- Job: hide the right half of a portal's beam behind one front panel, which also carries a trim strip and a raised centre panel.
- Datum: x from the portal's middle, y back from the panel's front, z from the floor.
- The left half meets it at x 0 with a 4 mm seam. The leg's cladding begins at x 2,024.
- Upper brackets have M6 threads at x 350 and 1,700, y 40, for a seat at z 3,341.
- Lower brackets have them at the same x and y, for a seat that rises from z 2,547 at x 0 to 2,639 at x 2,020.
- M6 studs of trim and centre panel pass through at (x, z) 60, 2,951; 520, 3,131; 960, 3,304; 60, 3,020; 60, 3,300; 800, 3,305.
- A lifting bar, 120 mm wide, ends behind the panel at x 955, z 2,631 to 2,656.
- 30 a year, indoors.

A flat sheet two metres long would drum and wave. I fold a 65 mm flange back along its top and bottom edges. The flanges stiffen the panel, and they lie on the brackets, so the fixing screws don't show from the front.

The sheet is 2 mm DC01, laser cut, folded and painted. It runs from x 2 to x 2,020, about 800 mm high at the middle and 706 at the leg. It weighs about 1.78 m² × 15.7 kg/m² = 28 kg. Trim and centre panel add about 5 kg, and four M6 screws carry the 33 kg easily.

All fixing holes are 7 mm: four in the flanges and six in the front for the studs. The play lets both halves be lined up at the middle seam. A 120 × 18 mm slot lies in front of the lower part of the lifting bar's end.

CAD program (CadQuery, mm):

```python
"""Fascia right. Here y runs from the portal's middle plane, so the panel's front is at y -385; x and z are the brief's."""

import math
import cadquery as cq

CLEAR = {3: 3.4, 4: 4.5, 5: 5.5, 6: 6.6, 8: 9, 10: 11, 12: 13.5, 16: 17.5, 20: 22}

COLUMN = (400, 400, 10)
SHEET = 2
SHEET_R = 2.5
SEAM_GAP = 4
FASCIA_BRACKETS = (350, 1700)
FASCIA_Y, FASCIA_END, FASCIA_TOP, FASCIA_LOW, FASCIA_RETURN = 385, 2020, 3343, (2545, 2637), 65
FASCIA_SLOPE = math.atan2(FASCIA_LOW[1] - FASCIA_LOW[0], FASCIA_END)
FASCIA_SLOT = (955, 2638, 120, 18)
TRIM_STUDS, CENTRE_STUDS = [(60, 2951), (520, 3131), (960, 3304)], [(60, 3020), (60, 3300), (800, 3305)]
RETURN_HOLE = -145 - COLUMN[1] / 2
BEND = SHEET_R + SHEET


def fascia_edge(x):
    return FASCIA_LOW[0] + x * math.tan(FASCIA_SLOPE)


def fascia_seats(x):
    """Planes of the top and bottom flanges' outer faces, for the screw holes."""
    return (
        cq.Plane((x, RETURN_HOLE, FASCIA_TOP), (0, 1, 0), (0, 0, 1)),
        cq.Plane((x, RETURN_HOLE, fascia_edge(x)), (0, 1, 0), (math.sin(FASCIA_SLOPE), 0, -math.cos(FASCIA_SLOPE))),
    )


def flange(start, end, relief=0):
    """Flange and its bend along a fold from start to end (x, z), inside on the left; the bend starts relief later."""
    dx, dz = end[0] - start[0], end[1] - start[1]
    length = math.hypot(dx, dz)
    section = cq.Workplane(cq.Plane((start[0], -FASCIA_Y, start[1]), (0, 1, 0), (dx, 0, dz)))
    flat = section.center(BEND, 0).rect(FASCIA_RETURN - BEND, SHEET, centered=False).extrude(length)
    outer, inner = (BEND - r * math.sqrt(0.5) for r in (BEND, SHEET_R))
    bend = (
        section.workplane(offset=relief)
        .moveTo(0, BEND)
        .threePointArc((outer, outer), (BEND, 0))
        .lineTo(BEND, SHEET)
        .threePointArc((inner, inner), (SHEET, BEND))
        .close()
        .extrude(length - relief)
    )
    return flat.union(bend)


x0, x1 = SEAM_GAP / 2, FASCIA_END
rise = BEND / math.cos(FASCIA_SLOPE)
front = cq.Workplane("XZ", origin=(0, -FASCIA_Y, 0))

# Front sheet between the bends
part = front.polyline([
    (x0, FASCIA_TOP - BEND),
    (x1, FASCIA_TOP - BEND),
    (x1, fascia_edge(x1) + rise),
    (x0, fascia_edge(x0) + rise),
]).close().extrude(-SHEET)

# Top and bottom flanges; the sloping bend starts where the front sheet does
part = part.union(flange((x1, FASCIA_TOP), (x0, FASCIA_TOP)))
part = part.union(flange((x0, fascia_edge(x0)), (x1, fascia_edge(x1)), BEND * math.tan(FASCIA_SLOPE)))

# Slot and stud holes in the front
slot = cq.Sketch().rect(*FASCIA_SLOT[2:]).vertices().fillet(3)
part = part.cut(front.center(*FASCIA_SLOT[:2]).placeSketch(slot).extrude(-SHEET))
part = part.cut(front.pushPoints(TRIM_STUDS + CENTRE_STUDS).circle((CLEAR[6] + 0.4) / 2).extrude(-SHEET))

# Bracket screw holes in the flanges
for x in FASCIA_BRACKETS:
    for seat in fascia_seats(x):
        part = part.cut(cq.Workplane(seat).circle((CLEAR[6] + 0.4) / 2).extrude(-SHEET))

result = part
```
